The curved plastic front of a tow tractor has an opening closed by a screwed hatch. Along each upright edge, something must back the joint and take the hatch's screws. The left and right edges should use the same piece, 300 a year.

- Shell and hatch are ABS, 4 mm thick, and flush. Their outside follows an arc of 1,300 mm radius up to 279 mm above the floor, then runs smoothly into one of 500 mm, which ends level at the deck, 670 mm above the floor.
- The opening's edge is 221 mm from the centreline and the screws are at 204 mm.
- Screw heights: one M6 at 368 mm; M3 at 436 mm on both sides and at 485 mm on the right only.
- The opening's top is at 602 mm.
- No fastener of this piece may show on the shell outside the opening.
- A rubber buffer presses from behind at 170 mm.

The piece must follow two arcs and hold threads that soft ABS would lose. A 70 × 3 mm flat bar in S235, rolled to both radii, does this without a press tool.

Centred on the screws, it reaches 18 mm behind the shell and 52 mm into the opening. The 18 mm strip is bonded to the shell, so nothing shows outside. Over about 630 mm of length, that gives some 11,000 mm² of bond.

It runs from 85 to 611 mm above the floor, past the buffer below and the opening's top above.

The M3 threads are tapped straight into the 3 mm bar. An M6 thread would have only three turns there, so that hole takes a weld nut behind. A hexagon weld nut to DIN 929 centres itself by a collar of 8 mm, so the hole is 8 mm; the usual clearance hole of 6.6 mm would be 1.4 mm too small for it. Both M3 heights are drilled in every piece, so one part serves left and right. Holes are drilled after rolling, in a jig.

CAD program (FreeCAD, mm):

```python
"""Hatch flange. z = 0 is the floor, and the front faces -y; x = 0 is the line of the screws, 204 mm from the tractor's centreline."""

import math
import FreeCAD as App
import Part
from FreeCAD import Vector

FRONT = -577
SKIRT, DECK = 30, 670
R_LOW, R_HIGH = 1300, 500  # the two arcs of the front
LEAN = 1.5
WALL = 4
HATCH_SCREW_Z = 368
HATCH_PINS_Z = (436, 485)
FLANGE_T, FLANGE_GAP, FLANGE_W, FLANGE_FOOT, FLANGE_TOP = 3, 0.1, 70, 85, 615  # steel flanges behind the hatch


def on_arc(centre, radius, angle):
    """y, z on an arc of the front, angle above the horizontal."""
    return centre[0] - radius * math.cos(math.radians(angle)), centre[1] + radius * math.sin(math.radians(angle))


LOW_CENTRE = on_arc((FRONT, SKIRT), -R_LOW, LEAN)
KNEE = math.degrees(math.asin((DECK - R_HIGH - LOW_CENTRE[1]) / (R_LOW - R_HIGH)))  # where the two arcs meet
HIGH_CENTRE = on_arc(LOW_CENTRE, R_LOW - R_HIGH, KNEE)


def front_angle(z):
    """How far the front leans back at that height."""
    centre, radius = (LOW_CENTRE, R_LOW) if z < on_arc(LOW_CENTRE, R_LOW, KNEE)[1] else (HIGH_CENTRE, R_HIGH)
    return math.degrees(math.asin((z - centre[1]) / radius))


def front_point(angle, inset=0):
    return on_arc(LOW_CENTRE, R_LOW - inset, angle) if angle < KNEE else on_arc(HIGH_CENTRE, R_HIGH - inset, angle)


def on_front(x, z, inset=0):
    """A place on the front, and the way out of it."""
    angle = front_angle(z)
    return Vector(x, *front_point(angle, inset)), Vector(0, *on_arc((0, 0), 1, angle))


def bore(shape, places, d, depth):
    """Plain holes, depth down from each place."""
    return shape.cut([Part.makeCylinder(d / 2, depth, point, -way) for point, way in places])


def front_arc(start, end, inset):
    """The arc of the front between two angles, on the plane x = 0."""
    points = [Vector(0, *front_point(angle, inset)) for angle in (start, (start + end) / 2, end)]
    return Part.Arc(*points).toShape()


def across(angle):
    """The flange's end at that angle, through its thickness."""
    points = [Vector(0, *front_point(angle, inset)) for inset in (FLANGE_INSET, FLANGE_INSET + FLANGE_T)]
    return Part.LineSegment(*points).toShape()


FLANGE_INSET = WALL + FLANGE_GAP

foot, top = front_angle(FLANGE_FOOT), front_angle(FLANGE_TOP)
profile = Part.Wire([
    front_arc(foot, KNEE, FLANGE_INSET),
    front_arc(KNEE, top, FLANGE_INSET),
    across(top),
    front_arc(top, KNEE, FLANGE_INSET + FLANGE_T),
    front_arc(KNEE, foot, FLANGE_INSET + FLANGE_T),
    across(foot),
])
flange = Part.Face(profile).extrude(Vector(FLANGE_W, 0, 0))
flange.translate(Vector(-FLANGE_W / 2, 0, 0))
flange = bore(flange, [on_front(0, HATCH_SCREW_Z)], 8, 10)  # takes the weld nut's collar
flange = bore(flange, [on_front(0, z) for z in HATCH_PINS_Z], 3, 10)

result = flange
Part.show(result)
```
